The carrier swings a yarn winder's leaning spool round an upright post. The spool's axis leans 30° and crosses the post's axis at P; all distances are below P.

On the upright axis, a drive pinion enters from below: an 8.4 mm square from 81 to 70.6 mm, tapering 0.7° a side, with a 14.4 mm shoulder at 81. A fixed pinion's 12 mm flange sits at 70.3 and must hold the carrier down. The housing's top is at 82.

On the leaning axis runs a gear 62.5 mm across, teeth from 55.7 to 61 mm. Its axle tapers from 10 mm at 52 to 9.5 mm at 74, where a 12 mm washer retains it. The gear's hub is hollow, 21 mm across, round the axle. A plate turns above, 48 mm below P at 50 mm radius.

Loads: 0.33 N m of drive, and 10 N sideways on the spool 49.5 mm above P. Keep yarn out of the gears. 100,000 a year.

Two bores at 30° to each other decide whether the fine gears mesh, so both are in one ABS moulding. A cup of 36 mm radius surrounds the gear, and a lobe takes the upright hub; the 2 mm walls keep yarn away from the teeth.

The axle's bearing is 21.8 mm long, rising into the gear's hollow hub. With 0.2 mm of play in the bore the gear's rim can lift only about 0.29 mm by tipping, or 0.43 mm together with the 0.2 mm of end play.

Sideways load on the spool tries to bend the floor between the two bores. Two keels, 2.4 mm thick and 8.5 mm deep, tie bearing to hub, and a fan of ribs stiffens the rest.

The mould opens along the leaning axis, where the upright square socket would be trapped. One side of the socket is therefore relieved upward, so that the two mould halves meet inside it without a slanted slide. The hub is shut in between the pinion's shoulder and the flange, with 0.3 mm under the flange.

The model, in CadQuery:

```python
"""Carrier. Drawn about the bobbin's axis; the hub's socket runs along the post."""

from math import radians, sqrt, tan
import cadquery as cq

WALL = 2
DRAFT = 1.5
RIB_DRAFT = 0.6
PLAY = 0.2  # running fits, on the diameter and along the axis; all gears and bearings are greased
GRIP = 0.08  # press fits; the square socket is half of this narrower than the pinion's square
POST_SHOULDER = 39.2
FLANGE_D = 12
SLEEVE_AF, SLEEVE_DRAFT = 8.4, 0.7
WEB = 2.4
APEX, TILT = 109.5, 30
CUP_R, LOBE_R, LOBE_X, CUP_FLOOR, CUP_RIM, CUP_RIB_H = 36, 13.5, 36.5, -65, -52, 8.5
HUB_W, HUB_FOOT, HUB_TOP = 14.4, 28.5, POST_SHOULDER - 1.5 * PLAY  # upright, from the post's zero, which lies APEX below P
AXLE_D, AXLE_END, AXLE_SHOULDER = 9.5, -74, -52
LEAN = cq.Location((0, 0, APEX)) * cq.Location((0, 0, 0), (0, 1, 0), TILT)  # the leaning frame, with its origin at P, seen from the post's
UPRIGHT = LEAN.inverse


def level(z):
    return cq.Workplane("XY", origin=(0, 0, z))


def core_pin(d, depth):
    """A moulded hole, down from z = 0, that narrows to d."""
    return cq.Solid.makeCone(d / 2, d / 2 + depth * tan(radians(RIB_DRAFT)), depth, pnt=(0, 0, -depth))


def sleeve(length, width):
    """The tapered square by which the carrier pinion turns the carrier."""
    square = level(HUB_FOOT).rect(length, width).extrude(HUB_TOP - HUB_FOOT, taper=SLEEVE_DRAFT)
    return cq.Workplane(obj=square.val().moved(UPRIGHT))


def cup(inset):
    """The carrier's pear-shaped cup: its outside, or the same form so far inside it."""
    bowl, lobe = CUP_R - inset, LOBE_R - inset
    # centre of the 8 mm fillet between the bowl and the lobe
    to_bowl, to_lobe = CUP_R + 8, LOBE_R + 8
    neck_x = (to_bowl**2 - to_lobe**2 + LOBE_X**2) / (2 * LOBE_X)
    neck_y = sqrt(to_bowl**2 - neck_x**2)
    # where the fillet meets each of them
    bowl_x, bowl_y = neck_x * bowl / to_bowl, neck_y * bowl / to_bowl
    lobe_x, lobe_y = LOBE_X + (neck_x - LOBE_X) * lobe / to_lobe, neck_y * lobe / to_lobe
    return (
        level(CUP_RIM)
        .moveTo(bowl_x, bowl_y)
        .threePointArc((-bowl, 0), (bowl_x, -bowl_y))
        .tangentArcPoint((lobe_x, -lobe_y), relative=False)
        .threePointArc((LOBE_X + lobe, 0), (lobe_x, lobe_y))
        .tangentArcPoint((bowl_x, bowl_y), relative=False)
        .close()
        .extrude(-(CUP_RIM - CUP_FLOOR - inset), taper=DRAFT)
        .faces("<Z")
        .edges()
        .fillet(2.5 - inset)
    )


def socket_relief(width):
    """The side of the hub's socket that is drawn upward along the bobbin's axis: the mould has no angled slide"""
    foot_x, _, foot_z = (UPRIGHT * cq.Location((-SLEEVE_AF / 2, 0, HUB_FOOT))).toTuple()[0]
    height = CUP_RIM - foot_z
    spread = 2 * height * tan(radians(RIB_DRAFT))
    return (
        cq.Workplane("XY", origin=(foot_x + 1 - SLEEVE_AF / 2, 0, foot_z - 1))
        .rect(SLEEVE_AF, width)
        .workplane(offset=height)
        .rect(SLEEVE_AF + spread, width + spread)
        .loft(ruled=True)
    )


def rib_fan(angles, start, reach):
    """Ribs under the cup's floor, which spread from the bearing or the keels and slope up to the cup's wall"""
    rib = (
        level(CUP_FLOOR + 1)
        .center((start + reach) / 2, 0)
        .rect(reach - start, WALL)
        .extrude(-CUP_RIB_H - 1, taper=DRAFT)
    )
    ribs = cq.Workplane("XY")
    for angle in angles:
        ribs = ribs.union(rib.rotate((0, 0, 0), (0, 0, 1), angle))
    slope = cq.Solid.makeCone(0.4 * reach, 1.3 * reach, CUP_RIB_H + 1, pnt=(0, 0, CUP_FLOOR + 0.2 - CUP_RIB_H))
    return ribs.intersect(slope)


half, square, axle, keels = HUB_W / 2, SLEEVE_AF - GRIP / 2, AXLE_D / 2 + 2.7, HUB_W - WEB - 1

socket = sleeve(2 * HUB_W, square).union(socket_relief(square)).intersect(sleeve(square, HUB_W))

hub = cq.Workplane("XY")
for reach in (HUB_W, -HUB_W):
    hub = hub.union(level(CUP_FLOOR).center(LOBE_X, 0).rect(2 * HUB_W, HUB_W).extrude(reach, taper=DRAFT))
hub_side = (
    cq.Workplane("XZ", origin=(0, HUB_W, 0))
    .polyline([(-half, HUB_FOOT), (half - 1.4, HUB_FOOT), (half, HUB_FOOT + 2.2), (half, HUB_TOP), (-half, HUB_TOP)])
    .close()
    .extrude(2 * HUB_W)
)
hub = hub.intersect(cq.Workplane(obj=hub_side.val().moved(UPRIGHT)))

carrier = (
    cup(0)
    .cut(cup(WALL))
    .union(hub)
    .union(rib_fan(range(45, 360, 45), 0, CUP_R - 1.5))
    .union(rib_fan((110, -110), keels / 2, 0.7 * CUP_R).translate((LOBE_X - 4, 0, 0)))
)
carrier = carrier.union(  # two keels from the bearing to the hub
    level(CUP_FLOOR)
    .center((LOBE_X - 2) / 2, 0)
    .pushPoints([(0, -keels / 2), (0, keels / 2)])
    .rect(LOBE_X - 2, WEB)
    .extrude(-CUP_RIB_H, taper=DRAFT)
)
for end in (AXLE_END + PLAY, AXLE_SHOULDER):  # bearing of the large gear
    carrier = carrier.union(level(CUP_FLOOR).circle(axle).extrude(end - CUP_FLOOR, taper=DRAFT))
carrier = carrier.cut(
    core_pin(AXLE_D + PLAY, AXLE_SHOULDER - AXLE_END).moved(cq.Location((0, 0, AXLE_SHOULDER)))
)
# room for the fixed pinion's flange
flange_room = cq.Solid.makeCone(FLANGE_D / 2 + 0.4, FLANGE_D / 2 + 0.9, 3, pnt=(0, 0, HUB_TOP))
carrier = carrier.cut(flange_room.moved(UPRIGHT)).cut(socket)

result = carrier
```
